This is the bracket that stays on the wall when a birdhouse is lifted off. Heights are from the house's base, depths from its flat back.

Two straps on the back, each 10 mm high and centred at 34 and 79 mm, form a channel. It is 5.6 mm deep inside, and 12.7 mm wide at 3 mm from the back. The house must slide down into place and rest there without tilting. Roof trim reaches 19 mm behind the back and mustn't touch the wall. A lock pin's eye stands 8 mm out and is drawn 12 mm further.

The load is 81.5 N, acting 73 mm in front of the back. The owner has 4 mm wall screws. It is packed loose in a carton 210 mm long, and hangs in the weather for years. We need 10,000 a year.

One cranked strip of 3.04 mm steel does it. A tongue 11.5 mm wide and 66 mm long runs up through both straps, and its last 10 mm tapers to 4 mm to find them. Its shoulder, at 29 mm, carries the lower strap. Below that, a 25 mm wide apron reaches down to the house's base, and the back leans on it.

The crank then steps back to the wall, 25 mm behind the house: 6 mm clear of the trim and 5 mm clear of the drawn pin. The foot has two 4.5 mm holes, below the house.

The upper hole is the weakest section: 81.5 N x 96.5 mm on 20.5 x 3.04 mm gives 249 MPa. S235 would yield, so I use S355. The tongue at its shoulder sees 213 MPa.

A progressive die makes it, with inside bend radii of 6 mm, about two thicknesses, and paint keeps the rust off. At 153 mm long it fits the carton.

The part in FreeCAD (millimetres):

```python
"""Wall plate. The tongue rises along y from its shoulder; the house lies against z = 0."""

import math

import FreeCAD as App
import Part
from FreeCAD import Vector

STRAP_WIDTH = 10
STRAP_HEIGHTS = (34, 79)
TONGUE_WIDTH, TONGUE_LENGTH, TONGUE_TIP, TONGUE_TAPER = 11.5, 66, 4, 10
APRON_WIDTH, APRON_R, APRON_LENGTH = 25, 1.5, STRAP_HEIGHTS[0] - STRAP_WIDTH / 2
STAND_OFF, CRANK_R, STEEL = 25, 6, 3.04  # 11 gauge; keeps the bargeboards 6 off the wall
FOOT_LENGTH, FOOT_CHAMFER, FOOT_HOLE, FOOT_HOLES = 50, 3, 4.5, (8, 33)  # for 4 mm wall screws, from its end
CRANK = APRON_LENGTH + CRANK_R + STEEL / 2

end = -CRANK - FOOT_LENGTH
foot_start = -CRANK - STEEL / 2 - CRANK_R
outer_r = CRANK_R + STEEL


def line(*points):
    return [Part.LineSegment(Vector(-APRON_WIDTH, *a), Vector(-APRON_WIDTH, *b)).toShape()
            for a, b in zip(points, points[1:])]


def bend(y, z, r):
    """Quarter circle about (y, z), towards +y +z, or towards -y -z if r is negative."""
    d = r * math.sqrt(0.5)
    return [Part.Arc(
        Vector(-APRON_WIDTH, y, z + r),
        Vector(-APRON_WIDTH, y + d, z + d),
        Vector(-APRON_WIDTH, y + r, z),
    ).toShape()]


# Side profile of the cranked strip
profile = (
    line((TONGUE_LENGTH, 0), (-APRON_LENGTH, 0))
    + bend(-APRON_LENGTH, outer_r, -outer_r)
    + line((-CRANK - STEEL / 2, outer_r), (-CRANK - STEEL / 2, STAND_OFF - outer_r))
    + bend(foot_start, STAND_OFF - outer_r, CRANK_R)
    + line((foot_start, STAND_OFF - STEEL), (end, STAND_OFF - STEEL), (end, STAND_OFF), (foot_start, STAND_OFF))
    + bend(foot_start, STAND_OFF - outer_r, outer_r)
    + line((-CRANK + STEEL / 2, STAND_OFF - outer_r), (-CRANK + STEEL / 2, outer_r))
    + bend(-APRON_LENGTH, outer_r, -CRANK_R)
    + line((-APRON_LENGTH, STEEL), (TONGUE_LENGTH, STEEL), (TONGUE_LENGTH, 0))
)
strip = Part.Face(Part.Wire(profile)).extrude(Vector(2 * APRON_WIDTH, 0, 0))

# Front outline, rounded at the shoulders
half = [
    (APRON_WIDTH / 2 - FOOT_CHAMFER, end),
    (APRON_WIDTH / 2, end + FOOT_CHAMFER),
    (APRON_WIDTH / 2, 0),
    (TONGUE_WIDTH / 2, 0),
    (TONGUE_WIDTH / 2, TONGUE_LENGTH - TONGUE_TAPER),
    (TONGUE_TIP / 2, TONGUE_LENGTH),
]
points = [Vector(x, y, 0) for x, y in half] + [Vector(-x, y, 0) for x, y in reversed(half)]
outline = Part.Face(Part.makePolygon(points + points[:1])).extrude(Vector(0, 0, STAND_OFF))
shoulders = [
    e for e in outline.Edges
    if all(abs(v.Y) < 0.001 for v in e.Vertexes)
    and abs(e.Vertexes[0].Z - e.Vertexes[-1].Z) > 1
]
outline = outline.makeFillet(APRON_R, shoulders)

holes = [Part.makeCylinder(FOOT_HOLE / 2, STAND_OFF + 1, Vector(0, end + y, 0)) for y in FOOT_HOLES]

result = strip.common(outline).cut(holes).removeSplitter()
Part.show(result)
```
